The camera cage of a quadcopter has two upright cheeks, whose inner faces must stay 23 mm apart near the top. This piece ties them. An M2 x 8 cap screw enters through each cheek on a common axis, with 3.5 mm of cheek under its head. The parts on top of the cage begin 4.5 mm above that axis, and an aerial lead passes below. An action camera on top can push the cage sideways with about 9 N. One is fitted to each aircraft, 1,500 a year.

What matters is the length: 23 mm between square ends, because it sets the cheeks parallel. Turning gives both ends true to the axis, and 6061-T6 aluminium bar is light and cuts clean threads.

The diameter is 4.5 mm. That leaves 1.25 mm of wall round an M2 thread and 2.2 mm of air below the parts on top. The 9 N load is small for such a section, so the thread governs.

Each screw has 8 - 3.5 = 4.5 mm left to enter the post, more than twice its diameter. I tap 6 mm from each end, so the screw clamps the cheek before it runs out of thread.

The tapping drill goes right through. That is one drilling instead of two blind ones, and chips can fall out. Both ends have a 0.3 mm chamfer.

The part in CadQuery (millimetres):

```python
"""Cage post."""

import cadquery as cq

PITCH = {2: 0.4, 2.5: 0.45, 3: 0.5, 5: 0.8}
CAGE_X = 11.5
CAGE_POST_D = 4.5
SPACER_THREAD = {3: 8, 2: 6}
d = CAGE_POST_D
length = 2 * CAGE_X
thread = 2

post = (
    cq.Workplane("XY")
    .circle(d / 2)
    .extrude(length)
    .edges("%CIRCLE")
    .chamfer(0.3)
    .faces(">Z")
    .workplane()
    .hole(thread - PITCH[thread])
    .faces(">Z")
    .workplane()
    .hole(thread, SPACER_THREAD[thread])
    .faces("<Z")
    .workplane()
    .hole(thread, SPACER_THREAD[thread])
)

result = post
```
